The lower arm of a robot swings about axis 2 and carries the elbow. Places are from axis 2, arm upright: x forward, z up, y sideways.

- Shoulder reducer: output 290 mm across, 18 M16 threads on a 250 circle, face at y −46.
- Elbow reducer: 236 across, 18 M12 on 200, at z 1,280, y −221.
- Balancer eye: 50 wide, at x −215, z −46, y −100, on a 58 mm shaft; pulls 33 kN.
- Stop blocks: two of 110 × 60 × 100 mm, 250 from axis 2 at y 31, 6° behind and 36° ahead of upright; two of 32 × 66 × 70, 205 from the elbow's axis at y −199, 16° either side of straight down.

A 40 mm cable harness runs its length. An overrun puts 290 kN on a large block and 57 kNm in the arm at z 860. Both reducers' screws go in from the arm's side. 400 yearly.

The two reducers face the arm from one side, 175 mm apart in y, so I make it a hollow one-sided box that steps outward as it rises. A closed box resists the twist that this offset brings, and the harness runs inside. Ductile iron, sand-cast round a core with 10 mm walls, forms it in one piece.

At z 860 the box is about 326 by 177 mm. With square corners it would have 835,000 mm³; the bevels take 115 and 54 mm off the sides of its outer face and leave about 650,000. These turn 57 kNm into some 88 MPa, well under the 250 MPa or so at which ductile iron yields. Openings of about 300 and 258 mm in the outer face let a key reach both screw rings and carry the core. The reducers sit in recesses 6 mm deep, on flanges 26 and 22 mm thick.

The eye hangs in a fork with a 58 mm gap, its cheeks bored 58 mm. One lug carries each pair of blocks. The large one flares at its root and has ribs inside, because 290 kN enters there.

CAD program (FreeCAD, mm):

```python
"""Lower arm."""

import math
import FreeCAD as App
import Part
from FreeCAD import Vector

PITCH = {3: 0.5, 4: 0.7, 5: 0.8, 6: 1, 8: 1.25, 10: 1.5, 12: 1.75, 16: 2, 20: 2.5, 24: 3, 36: 2, 110: 2}
CLEAR = {3: 3.2, 4: 4.5, 5: 5.5, 6: 6.6, 8: 9, 10: 11, 12: 13.5, 16: 17.5, 20: 22, 24: 26}
STOCK = 4  # left on cast faces that are machined
DRAFT = 1.2  # degrees, on cast walls that stand along the pull
LEAD_IN = 0.8  # chamfer at the mouth of every seat
MIDDLE = (0, 0)
ZERO_PIN = 8  # at each axis's zero, a gauge of this size joins a hole or notch in one link to one in the next


def polar(radius, angle, at=MIDDLE):
    return at[0] + radius * math.cos(math.radians(angle)), at[1] + radius * math.sin(math.radians(angle))


def ring(d, count, start=0, at=MIDDLE):
    return [polar(d / 2, start + 360 * k / count, at) for k in range(count)]


def grid(us, vs, at=MIDDLE):
    return [(at[0] + u, at[1] + v) for u in us for v in vs]


def swung(points, angle, at=MIDDLE):
    return [(*polar(v, angle + 90, polar(u, angle, at)), *radius) for u, v, *radius in points]


LOWER_ARM = 1280
REDUCER_OUT = {2: 290, 3: 236}
OUT_RING = {2: ring(250, 18), 3: ring(200, 18)}
PIVOT_D = 58
# size: along the axis, outward, and round it; middle and spread: degrees forward from upright
STOPS = {
    2: dict(centre=MIDDLE, size=(110, 60, 100), y=31, radius=250, middle=15, spread=21, screw=8, screws=grid([-30, 30], [0])),
    3: dict(centre=(0, LOWER_ARM), size=(32, 66, 70), y=-199, radius=205, middle=180, spread=16, screw=6, screws=grid([0], [-14, 14])),
}
BOTH_WAYS = (("+X", 1), ("-X", -1))


def stop_place(stop, way=0):
    """Turns what stands upright over the axis to the lug's middle (0), or to the middle of a buffer (1, -1)."""
    angle = stop["middle"] + way * stop["spread"]
    return App.Placement(Vector(stop["centre"][0], 0, stop["centre"][1]), App.Rotation(Vector(0, 1, 0), angle))


def lug_outline(stop, grow=0):
    _, high, length = stop["size"]
    corners = []
    for way in (1, -1):
        end = [(way * (grow - length / 2), stop["radius"] + way * out * (high / 2 + 2 + grow), 3 + grow) for out in (-1, 1)]
        corners += swung(end, -stop["middle"] - way * stop["spread"], stop["centre"])
    return corners


REDUCER_2_FACE = -46
LUG_TIP = STOPS[2]["radius"] + STOPS[2]["size"][1] / 2 + 2
BALANCER_Y = -100
CRANK = (-215, -46)
ARM_PARTING, ARM_WALL = -322, 10
ARM_SIDE = [(-241, -198, 186), (189, -198, 186), (243, 225, 420), (148, 1440, 158), (-171, 1440, 158), (-94, 260, 500)]
ARM_OUTER = [(-191, -240), (-396, 203, 330), (-396, 1095, 600), (-319, 1480)]
ARM_INNER = [(-219, 1480), (-219, 860, 1500), (-172, 490, 420), (-44, 250, 260), (-44, -240)]
ARM_BEVEL_Y = -330
ARM_BEVELS = [([(-330, -260), (-94, 280, 420), (-146, 1060, 500), (-275, 1500)], 115), ([(200, -260), (243, 235, 420), (178, 1060, 500), (200, 1500)], -54)]  # crease, width
ARM_OPENINGS = [((12, -8), 312), ((0, LOWER_ARM + 4), 264)]
ARM_FOOT_FACE, ARM_FOOT_SEAT = -40, -72
REDUCER_3_FACE, ARM_HEAD_FACE, ARM_HEAD_SEAT = -221, -215, -243
ARM_HEAD = (0, LOWER_ARM)
ARM_BOSSES = [(45, 560), (110, 760), (25, 1010), (85, 1020)]
ARM_BOSS_FACE = -402
ARM_LOW_HOLES = [(30, 270), (120, 245)]
ARM_CORE_HOLES, ARM_INNER_BOSSES = [(40, 700), (25, 900)], [(-50, 985), (100, 985)]  # on the inner face
ARM_INNER_PAIRS, ARM_BRIDGE = [(-150, grid([0, 150], [480])), (-183, grid([-10, 140], [630]))], (57, 1000)
ARM_FRONT_BOSS, ARM_FRONT_FACE, ARM_EARTH = (-265, 700), 214, (0, 110)
GATE_PAD, GATE_PAD_TOP = (52, 34), ARM_SIDE[3][1] + 1  # where the iron runs in
FORK_FACE, FORK_GAP = -162, 58
LUG_TOPS = {axis: stop["y"] + stop["size"][0] / 2 for axis, stop in STOPS.items()}
PIVOT_SCREWS = ring(74, 2, 102)
PIVOT_FLANGE = (90, 8)
ZERO_3 = 188  # below axis 3
WAYS = {
    "+X": Vector(1, 0, 0), "-X": Vector(-1, 0, 0),
    "+Y": Vector(0, 1, 0), "-Y": Vector(0, -1, 0),
    "+Z": Vector(0, 0, 1), "-Z": Vector(0, 0, -1),
}


def point(side, at, level):
    u, v = at
    if side[-1] == "X":
        return Vector(level, u, v)
    if side[-1] == "Y":
        return Vector(u, level, v)
    return Vector(u, v, level)


def seat(side, level=0, at=MIDDLE):
    return App.Placement(point(side, at, level), App.Rotation(Vector(0, 0, 1), WAYS[side]))


def outline(corners, place):
    """A face through corners (u, v) or (u, v, radius)."""
    spots, runs = [place(*c[:2]) for c in corners], []
    for k, (corner, here) in enumerate(zip(corners, spots)):
        if len(corner) == 2:
            runs.append([here])
            continue
        back, on = (spots[k - 1] - here).normalize(), (spots[(k + 1) % len(spots)] - here).normalize()
        half = back.getAngle(on) / 2
        leg, crown = corner[2] / math.tan(half), corner[2] / math.sin(half) - corner[2]
        runs.append([here + back * leg, here + (back + on).normalize() * crown, here + on * leg])
    edges = []
    for run, following in zip(runs, runs[1:] + runs[:1]):
        if len(run) == 3:
            edges.append(Part.Arc(*run).toShape())
        edges.append(Part.LineSegment(run[-1], following[0]).toShape())
    return Part.Face(Part.Wire(edges))


def grown(corners, grow):
    """The corners of an outline whose sides all move outward by grow."""
    spots, moved = [Vector(c[0], c[1], 0) for c in corners], []
    area = sum(a.cross(b).z for a, b in zip(spots, spots[1:] + spots[:1]))
    turn = 1 if area > 0 else -1
    for k, (corner, here) in enumerate(zip(corners, spots)):
        come, go = (here - spots[k - 1]).normalize(), (spots[(k + 1) % len(spots)] - here).normalize()
        spot = here + (come + go).cross(Vector(0, 0, turn)) * (grow / (1 + come.dot(go)))
        convex = turn * come.cross(go).z > 0
        moved.append((spot.x, spot.y, *[radius + (grow if convex else -grow) for radius in corner[2:]]))
    return moved


def oblong(width, height, radius, at=MIDDLE):
    return [(at[0] + u * width / 2, at[1] + v * height / 2, radius) for u, v in ((-1, -1), (1, -1), (1, 1), (-1, 1))]


def revolved(profile, axis="Z", at=MIDDLE):
    """Revolves corners (diameter, level) or (diameter, level, radius), at one place or at a list of them."""
    section = outline(profile, lambda d, level: point(axis, (0, -d / 2), level))
    shape = section.revolve(Vector(0, 0, 0), WAYS["+" + axis], 360)
    return [shape.translated(point(axis, place, 0)) for place in (at if isinstance(at, list) else [at])]


def solid(profile):
    """Closes an outer profile on the axis."""
    return [(0, profile[0][1]), *profile, (0, profile[-1][1])]


def boss(axis, at, d, start, end, draft=0, edge=0):
    """A round boss that narrows from start to end."""
    tip = d - 2 * abs(end - start) * math.tan(math.radians(draft))
    return revolved(solid([(d, start), (tip, end, edge) if edge else (tip, end)]), axis, at)


def slab(axis, corners, start, end):
    return outline(corners, lambda u, v: point(axis, (u, v), start)).extrude(WAYS["+" + axis] * (end - start))


def lofted(axis, steps):
    """A ruled solid through outlines (level, corners)."""
    wires = [outline(corners, lambda u, v: point(axis, (u, v), level)).OuterWire for level, corners in steps]
    return Part.makeLoft(wires, True, True)


def pad(axis, at, size, radius, start, end, draft=0):
    """A pad with round corners that narrows from start to end."""
    first = oblong(*size, radius, at)
    if not draft:
        return slab(axis, first, start, end)
    inset = abs(end - start) * math.tan(math.radians(draft))
    return lofted(axis, [(start, first), (end, oblong(size[0] - 2 * inset, size[1] - 2 * inset, radius - inset, at))])


def turned(profile, spots):
    shape = outline(solid(profile), lambda d, z: Vector(d / 2, 0, z)).revolve(Vector(0, 0, 0), Vector(0, 0, 1), 360)
    return [shape.transformed(spot.toMatrix()) for spot in spots]


def bore(side, at, d, floor, top, fit=False):
    height = abs(top - floor)
    wall = [(d, 0), (d, height + 1)]
    if fit:
        wall[1:] = [(d, height - LEAD_IN), (d + 2 * LEAD_IN + 2, height + 1)]
    return turned(wall, [seat(side, floor, at)])


def back_face(side, at, d, floor, top):
    return turned([(d, 0), (d, abs(top - floor))], [seat(side, floor, at)])


def holes(side, points, d, top, depth, kind="drill", place=App.Placement()):
    """Threads stand at their major diameter. place: of a pattern that stands askew."""
    steps = [(d, 0.5), (d, -depth - (0 if kind == "tap" else 0.5))]
    if kind == "tap":
        pitch = PITCH[d]
        steps += [(d - pitch, -depth), (d - pitch, -depth - 2 * pitch)]
    return turned(steps, [place * seat(side, top, at) for at in points])


def buffer_threads(stop):
    threads = []
    for side, way in BOTH_WAYS:
        spots = swung(stop["screws"], 0, (stop["y"], stop["radius"]))
        threads += holes(side, spots, stop["screw"], -way * stop["size"][2] / 2, 2 * stop["screw"], "tap", stop_place(stop, way))
    return threads


def creases(shape):
    sharp = []
    for edge in shape.Edges:
        middle = edge.valueAt(edge.getParameterByLength(edge.Length / 2))
        normals = [face.normalAt(*face.Surface.parameter(middle)) for face in shape.ancestorsOfType(edge, Part.Face)]
        if normals[0].dot(normals[-1]) < 0.99:
            sharp.append(edge)
    return sharp


def arm_body(wall=0):
    """With wall, the room inside."""
    def sheet(corners, axis, level, grow):
        return outline(grown(corners, grow), lambda u, v: point(axis, (u, v), level))

    def faces_inward(face):
        u0, u1, v0, v1 = face.ParameterRange
        return face.normalAt((u0 + u1) / 2, (v0 + v1) / 2).y > 0.5

    depth = ARM_OUTER[1][0] - ARM_BEVEL_Y
    sides = [sheet(ARM_SIDE, "Y", y, (ARM_PARTING - y) * math.tan(math.radians(DRAFT)) - wall).OuterWire for y in (-420, 0)]
    body = Part.makeLoft(sides, True, True)
    body = body.cut(sheet([*ARM_INNER, (50, -240), (50, 1480)], "X", -300, wall).extrude(Vector(600, 0, 0)))
    inner = [face for face in body.Faces if faces_inward(face)]
    rim = [edge for face in inner for edge in face.Edges if sum(any(edge.isSame(e) for e in other.Edges) for other in inner) == 1]
    body = body.makeFillet(26 - wall, rim)
    for crease, width in ARM_BEVELS:
        far, slant = -6 * width, Vector(width, depth, 0)
        beyond = sheet([*crease, (far, crease[-1][1]), (far, crease[0][1])], "Y", ARM_BEVEL_Y, wall * slant.Length / -depth)
        body = body.cut(beyond.translated(slant * -1.5).extrude(slant * 3))
    body = body.cut(sheet([*ARM_OUTER, (-500, 1480), (-500, -240)], "X", -300, wall).extrude(Vector(600, 0, 0)))
    return body.makeFillet(16 - wall, creases(body))


def toward_eye(corners):
    return swung(corners, math.degrees(math.atan2(CRANK[1], CRANK[0])))


def lower_arm_skin():
    parts = [
        *boss("Y", MIDDLE, 312, -60, ARM_FOOT_FACE + STOCK, 3),
        *boss("Y", ARM_HEAD, 260, -232, ARM_HEAD_FACE + STOCK, 3),
        slab("Y", toward_eye([(135, -92), (272, -42, 48), (272, 42, 48), (135, 92)]), FORK_FACE - STOCK, ARM_FOOT_FACE - 2),
    ]
    for axis, root, flare in ((2, ARM_FOOT_FACE + STOCK, ((-64, 50), (0, 22), (2, 9), (6, 3), (11, 0))), (3, ARM_INNER[0][0], ((-3, 6), (3, 0)))):  # the stops' lugs
        steps = [(root + rise, grow) for rise, grow in flare] + [(LUG_TOPS[axis], 0)]
        parts.append(lofted("Y", [(y, lug_outline(STOPS[axis], grow)) for y, grow in steps]))
    parts += boss("Y", ARM_INNER_BOSSES, 34, -224, ARM_HEAD_FACE, 25)
    for y, spots in ARM_INNER_PAIRS:
        parts += boss("Y", spots, 44, y - 20, y, 25)
    parts.append(pad("Y", ARM_BRIDGE, (70, 44), 18, -388, ARM_BOSS_FACE + 2, 25))
    parts += boss("Y", ARM_BOSSES, 52, -388, ARM_BOSS_FACE, 25, 3)
    parts += boss("Y", ARM_LOW_HOLES, 50, -380, ARM_BOSS_FACE + 4, 20, 3)
    parts += boss("X", ARM_FRONT_BOSS, 64, 196, ARM_FRONT_FACE, 25, 3)
    parts.append(pad("Z", (-11, ARM_PARTING + GATE_PAD[1] / 2), GATE_PAD, 3, GATE_PAD_TOP - 10, GATE_PAD_TOP + 3))
    return arm_body().fuse(parts)


def eye_slot():
    return slab("Y", toward_eye([(159, -140), (320, -140), (320, 140), (159, 140)]), BALANCER_Y - FORK_GAP / 2, BALANCER_Y + FORK_GAP / 2)


def lower_arm_core():
    pads = [
        *boss("Y", MIDDLE, 310, -30, ARM_FOOT_SEAT - STOCK, 8),
        *boss("Y", ARM_HEAD, 262, -210, ARM_HEAD_SEAT - STOCK, 8),
        slab("Y", toward_eye([(145, -150), (300, -150), (300, 150), (145, 150)]), FORK_FACE, -32),
        pad("Y", (0, LOWER_ARM - STOPS[3]["radius"]), (420, 96), 20, -210, ARM_HEAD_FACE - 28, 25),  # under the stops' lugs, from flank to flank
    ]
    for size, floor, draft in (((520, 150), -92, 20), ((520, 40), -150, 4)):
        rib = pad("Y", (0, STOPS[2]["radius"]), size, size[1] / 2 - 2, -30, floor, draft)
        pads.append(rib.transformed(stop_place(STOPS[2]).toMatrix()))
    prints = []
    for (at, d), start in zip(ARM_OPENINGS, (-175, -290)):
        prints += boss("Y", at, d, start, -440, 1.5)
    prints += boss("Y", MIDDLE, 202, -90, 0, 2)
    prints += boss("Y", ARM_HEAD, 156, -260, -175, 2)
    prints += boss("Y", ARM_CORE_HOLES, 70, -245, -150, 2)
    return arm_body(ARM_WALL).cut(pads).fuse(prints)


ARM_CUTS = [
    *bore("+Y", MIDDLE, 324, ARM_FOOT_FACE, ARM_FOOT_FACE + STOCK),  # foot face
    *bore("+Y", MIDDLE, REDUCER_OUT[2], REDUCER_2_FACE, ARM_FOOT_FACE, True),  # reducer 2 pilot
    *holes("+Y", OUT_RING[2], CLEAR[16], REDUCER_2_FACE, 30),  # reducer 2 screw holes
    *bore("+Y", ARM_HEAD, 320, ARM_HEAD_FACE, ARM_HEAD_FACE + STOCK),  # head face
    pad("Y", (-11, GATE_PAD_TOP + 12), (80, 24), 11, ARM_PARTING - 2, ARM_PARTING + GATE_PAD[1] + 1),  # head gate pad
    *bore("+Y", ARM_HEAD, REDUCER_OUT[3], REDUCER_3_FACE, ARM_HEAD_FACE, True),  # reducer 3 pilot
    *holes("+Y", swung(OUT_RING[3], 0, ARM_HEAD), CLEAR[12], REDUCER_3_FACE, 26),  # reducer 3 screw holes
    *buffer_threads(STOPS[2]),
    *buffer_threads(STOPS[3]),
    *holes("+Z", [(0, STOPS[2]["y"])], ZERO_PIN, LUG_TIP, STOPS[2]["size"][1] + 2, "ream through", stop_place(STOPS[2])),  # zero hole 2
    *holes("+Y", [(0, LOWER_ARM - ZERO_3)], ZERO_PIN, LUG_TOPS[3], 8, "ream"),  # zero hole 3
    *holes("+Y", [ARM_EARTH], 6, REDUCER_2_FACE, REDUCER_2_FACE - ARM_FOOT_SEAT, "tap through"),  # earth thread
    *holes("+Y", ARM_INNER_BOSSES, 8, ARM_HEAD_FACE, 14, "tap through"),  # inner bracket threads
    *[hole for y, spots in ARM_INNER_PAIRS for hole in holes("+Y", spots, 8, y, 24, "tap through")],  # inner bracket threads
    *back_face("+Y", MIDDLE, 278, ARM_FOOT_SEAT - 6, ARM_FOOT_SEAT),  # reducer 2 screw seat
    *back_face("+Y", ARM_HEAD, 224, ARM_HEAD_SEAT - 6, ARM_HEAD_SEAT),  # reducer 3 screw seat
    *bore("+Y", CRANK, PIVOT_D, BALANCER_Y + FORK_GAP / 2 - 2, ARM_FOOT_FACE - 2, True),  # inner pivot bore
    *bore("-Y", CRANK, PIVOT_D, FORK_FACE, FORK_FACE - STOCK),  # pivot mouth
    *bore("-Y", CRANK, PIVOT_D, BALANCER_Y - FORK_GAP / 2 + 2, FORK_FACE, True),  # outer pivot bore
    *back_face("-Y", CRANK, PIVOT_FLANGE[0] + 2, FORK_FACE, FORK_FACE - 6),  # pivot seat
    *holes("-Y", swung(PIVOT_SCREWS, 0, CRANK), 8, FORK_FACE, 15, "tap"),  # pivot screw threads
    *holes("-Y", ARM_BOSSES, 10, ARM_BOSS_FACE, 22, "tap through"),  # hose bracket threads
    *holes("-Y", ARM_LOW_HOLES, 10, ARM_BOSS_FACE + 4, 26, "tap through"),  # harness bracket threads
]

part = lower_arm_skin().cut([lower_arm_core(), eye_slot()])
part = part.cut(ARM_CUTS)

result = part.removeSplitter()
Part.show(result)
```
